This plate closes the top of a robot's welded pedestal and carries the traverse beam. Two upright side plates, 7.94 mm thick with outer faces 146 mm apart, support it from x = -100 to 710 mm, with x measured from the foot's centre. The beam is a steel box 152.4 mm wide with an 8 mm floor. It brings eight 11 mm holes at x = -40, 180, 400 and 620 mm, 24 mm to each side of the middle, and locating holes for 8 mm pins on the middle line at x = 70 and 510 mm. Beyond the front end the overhanging beam applies about 1.1 kN m, and about 0.3 kN m of twist. The beam must lie flat although the pedestal is welded. Yearly need: 300.

Welding will pull the pedestal out of true, so the plate must leave metal to machine afterwards. I laser-cut it from 19.05 mm S235, weld it on, then face it to 17 mm and cut its holes in the finished pedestal.

It measures 840 × 150 mm. That covers the side plates' full length and stands 2 mm proud of each of them.

The eight holes are tapped M10 right through. A 25 mm screw passes the beam's 8 mm floor and fills all 17 mm of thread, 1.7 diameters, which is ample in mild steel. Spread over 660 mm, the screws hold the overhang's moment with small forces. Two reamed 8 mm holes, 440 mm apart, take the pins that fix the beam's direction, so the screws only clamp.

CAD program (build123d, mm):

```python
"""Top plate."""

import math
from build123d import *

DOWN = (0, 0, -1)
LEAD_IN = 0.5
DOWEL = 8
TOP_T = 17
TOP_X = (-125, 715)
TOP_W = 150
BEAM_BOLTS = [(x, y) for x in (-40, 180, 400, 620) for y in (-24, 24)]
BEAM_DOWELS = [(70, 0), (510, 0)]


def facing(point, way, x_dir=None):
    return Plane(point, x_dir=x_dir, z_dir=way).location


def both(width, middle=0):
    return (middle - width / 2, middle + width / 2)


def rounds(points, way, d, length, mode=Mode.ADD):
    with Locations(*[facing(p, way) for p in points]):
        Cylinder(d / 2, length, align=(Align.CENTER, Align.CENTER, Align.MIN), mode=mode)


def holes(points, way, d, depth):
    rounds(points, way, d, depth, Mode.SUBTRACT)


def seats(points, way, d, depth, lead=LEAD_IN):
    """Reamed or bored holes with a lead-in, or countersunk ones."""
    holes(points, way, d, depth)
    with Locations(*[facing(p, way) for p in points]):
        Cone(d / 2 + lead, d / 2, lead, align=(Align.CENTER, Align.CENTER, Align.MIN), mode=Mode.SUBTRACT)


def shape(*corners):
    """A face through corners (x, y) or (x, y, radius)."""
    ends, edges = [], []
    for k, corner in enumerate(corners):
        here = Vector(corner[:2])
        a, b = ((Vector(c[:2]) - here).normalized() for c in (corners[k - 1], corners[(k + 1) % len(corners)]))
        radius, half = corner[2] if len(corner) > 2 else 0, math.radians(a.get_angle(b)) / 2
        reach = radius / math.tan(half)
        ends.append((here + a * reach, here + (a + b).normalized() * radius * (1 / math.sin(half) - 1), here + b * reach))
    for (start, middle, end), (following, _, _) in zip(ends, ends[1:] + ends[:1]):
        if (end - start).length > 1e-6:
            edges.append(Edge.make_three_point_arc(start, middle, end))
        if (following - end).length > 1e-6:
            edges.append(Edge.make_line(end, following))
    return Face(Wire(edges))


def along(face, plane, span, mode=Mode.ADD):
    """Extrudes a face drawn on a plane between two heights above it."""
    extrude(plane.offset(min(span)) * face, amount=abs(span[1] - span[0]), dir=plane.z_dir, mode=mode)


def slab(xs, ys, radius):
    return shape(*[(x, y, radius) for x, y in ((xs[0], ys[0]), (xs[1], ys[0]), (xs[1], ys[1]), (xs[0], ys[1]))])


with BuildPart() as top:
    along(slab(TOP_X, both(TOP_W), 6), Plane.XY, (0, TOP_T))
    holes([(x, y, TOP_T) for x, y in BEAM_BOLTS], DOWN, 10, TOP_T)
    seats([(x, y, TOP_T) for x, y in BEAM_DOWELS], DOWN, DOWEL, TOP_T)

result = top.part
```
